- Guides bonding wire, 18 to 75 µm, gold or aluminium, from a level run down onto the bonding tool's axis. It rides on the turning head.
- Datum: the tool's axis (x to the right, y to the rear) and the height z of the transducer's centreline, in mm.
- Wire arrives level, running rearward at x = 14.7, z = 65. It leaves a sprung, curved guide at y = −48.
- Wire leaves straight down at x = y = 0, to a felt tensioner whose top is at z = 28.
- Holder: a lug with an upright 2.6 mm hole on the tool's axis, from z = 40 to 46.
- A camera, which doesn't turn with the head, looks straight down at x = 0, y = −12 when the head is at its zero angle. It is used only there, and its line of sight must then stay free.
- The head's plate lies overhead at z = 70.
- Bending may strain the thickest wire by about 0.2 %, so that it stays straight afterwards.
- Load: only the wire's pull, a few centinewtons.
- No grease, burrs or shed particles may reach the wire.
- 60 a year.

Soft wire slides through here for the machine's whole life, so the surface matters more than strength. Borosilicate glass is hard and smooth, needs no lubricant and lets the operator see the wire while threading. Its ends are fire-polished, which leaves no edge to scrape gold.

- **Bends of 20 mm radius.** Under tension the wire lies on the inside of the bend, at 19.25 mm. That strains 75 µm wire by about 0.2 % (0.0375 / 19.25).
- **Skewed route.** A tube led straight forward would cross the camera's line of sight. This one turns from upright to level 30° to the right of forward, then bends 30° back to meet the arriving wire. It passes the line with 4.7 mm to spare.
- **2.5 mm outside, 1.5 mm bore.** The tube slips into the 2.6 mm lug and is glued there, with its mouth in line with the arriving wire. Its top stays 3.7 mm below the head's plate.
- **Straight lower end of 11 mm.** It ends 1 mm below the lug's top, where the bend strays only 0.03 mm, within the hole's 0.05 mm a side. The tube stops at z = 34, 6 mm above the tensioner.

Glass tube is bent hot to shape, which needs no mould.

The model, in build123d:

```python
"""Feed tube."""

import math
from build123d import *

CUT = Mode.SUBTRACT
WIRE_BEND, WIRE_Z = 20, 65
FEED_D = 2.5
FEED_WALL = 0.5
FEED_END = 34
FEED_SKEW = 30
FEED_LAND = 4
FEED_MOUTH_Y = -32


def circle(d, angles):
    return [(d / 2 * math.cos(math.radians(a)), d / 2 * math.sin(math.radians(a))) for a in angles]


def bent_rod(d, radius, *points, wall=None):
    with BuildLine() as path:
        FilletPolyline(*points, radius=radius)
    with BuildSketch(Plane(points[0], z_dir=Vector(points[1]) - Vector(points[0]))) as section:
        Circle(d / 2)
        if wall:
            Circle(d / 2 - wall, mode=CUT)
    sweep(section.sketch, path.wire())


FEED_KNEE = circle(2 * (WIRE_BEND * (1 + math.tan(math.radians(FEED_SKEW / 2))) + FEED_LAND), [FEED_SKEW - 90])[0]
FEED_PATH = [(0, 0, FEED_END), (0, 0, WIRE_Z), (*FEED_KNEE, WIRE_Z), (FEED_KNEE[0], FEED_MOUTH_Y, WIRE_Z)]

with BuildPart() as tube:
    bent_rod(FEED_D, WIRE_BEND, *FEED_PATH, wall=FEED_WALL)

result = tube.part
```
